This closes a satellite's reaction wheel and holds the upper end of its shaft. Heights are from the wheel's mounting face.

- The aluminium case has a 140 mm bore from 21 to 26.5, which widens to 141.2 mm at 28, and a flat rim at 28, 156 mm across. Six M3 screws, evenly spaced from the x axis, and four M4, at x ±63.64 and y ±37.76, pass on a 148 mm circle.
- An O-ring, 137 by 2 mm, must seal in that bore.
- The flywheel is 128 mm across, and its top lies at 36. Screw heads on it reach 39 within 32 mm diameter.
- The upper 608 bearing (22 mm outside) lies from 42 to 49. Above it come a 2 mm ring and, round the ring's boss, a wave washer 1 mm high, which presses with 30 N. The boss ends 0.03 mm short of the cover, and stops the rotor there in launch. The bearing must slide.
- At 12 g the 1.16 kg rotor pushes with 137 N, sideways or upward.
- It works in vacuum with gas inside. Four are needed yearly.

Two fits decide how well the shaft runs: the spigot in the case and the bearing's seat. Both are turned in one chucking, at 139.95 and 22.02 mm. The seat's 0.02 mm of play lets the outer ring slide under the washer's 30 N.

The seat ends in a floor at 52, where bearing, ring and washer add up. That floor also takes the rotor's 137 N upward, through the ring's boss.

The O-ring lies in a groove with a 137 mm root, 2.7 mm wide. In the 140 mm bore it is squeezed from 2 to 1.5 mm, which is 25%.

Between flange and hub the crown is a shallow cone a little over 3 mm thick. It clears the flywheel's top by 2.3 mm and the screw heads by 3. The flange is 8 mm thick. 6061-T6 keeps the piece light, and matches an aluminium case when the temperature changes.

The part in OpenSCAD (millimetres):

```openscad
// Wheel cover.

$fn = 96;

CLEAR_3 = 3.4;
CLEAR_4 = 4.5;
LEAD_IN = 0.5;
GRID = 90;
WHEEL_D = 156;
WHEEL_ROOM = 132;
WHEEL_PILOT = 140;
WHEEL_CIRCLE = 148;
CASE_STEP = 21;
CASE_H = 28;
COVER_TOP = 36;
WHEEL_BEARING = [8, 22, 7];  // 608
WHEEL_BEARING_Z = [-15, 42];
WAVE_WASHER = [21.6, 17.8, 1];
THRUST_T = 2;
THRUST_Z = WHEEL_BEARING_Z[1] + WHEEL_BEARING[2];
BEARING_SEAT_D = WHEEL_BEARING[1] + 0.02;
WHEEL_SEAL_Z = 24.75;
WHEEL_SEAL_ROOT = 137;
WHEEL_SEAL_GROOVE = 2.7;
CHEEK_SIDE = GRID / sqrt(2);
WHEEL_MOUNT = sqrt(pow(WHEEL_CIRCLE / 2, 2) - pow(CHEEK_SIDE, 2));
eps = 0.01;

// Revolves an outline of (diameter, z) about z.
module turn(points) {
    rotate_extrude($fn = 360)
        polygon([for (p = points) [p[0] / 2, p[1]]]);
}

// A hole down through the flange.
module drill(d) {
    translate([0, 0, CASE_H - eps])
        cylinder(d = d, h = COVER_TOP - CASE_H + 2 * eps);
}

pilot = WHEEL_PILOT - 0.05;
seat = BEARING_SEAT_D;
mouth = WHEEL_BEARING_Z[1];
low = WHEEL_SEAL_Z - WHEEL_SEAL_GROOVE / 2;
high = WHEEL_SEAL_Z + WHEEL_SEAL_GROOVE / 2;
floor_z = THRUST_Z + THRUST_T + WAVE_WASHER[2];

module cover() {
    difference() {
        turn([
            [WHEEL_ROOM, CASE_STEP + 0.5],
            [pilot - 1, CASE_STEP + 0.5],
            [pilot, CASE_STEP + 1],
            [pilot, low],
            [WHEEL_SEAL_ROOT, low],
            [WHEEL_SEAL_ROOT, high],
            [pilot, high],
            [pilot, CASE_H],
            [WHEEL_D, CASE_H],
            [WHEEL_D, COVER_TOP],
            [138, COVER_TOP],
            [138, 41],
            [44, 45.5],
            [32, 45.5],
            [32, floor_z + 3.5],
            [0, floor_z + 3.5],
            [0, floor_z + 0.5],
            [14, floor_z + 0.5],
            [14, floor_z],
            [seat, floor_z],
            [seat, mouth + LEAD_IN],
            [seat + 1, mouth],
            [44, mouth],
            [WHEEL_ROOM, 38]
        ]);

        for (i = [0:5])
            rotate([0, 0, 60 * i])
                translate([WHEEL_CIRCLE / 2, 0, 0])
                    drill(CLEAR_3);

        for (x = [-1, 1], y = [-1, 1])
            translate([x * CHEEK_SIDE, y * WHEEL_MOUNT, 0])
                drill(CLEAR_4);
    }
}

cover();
```
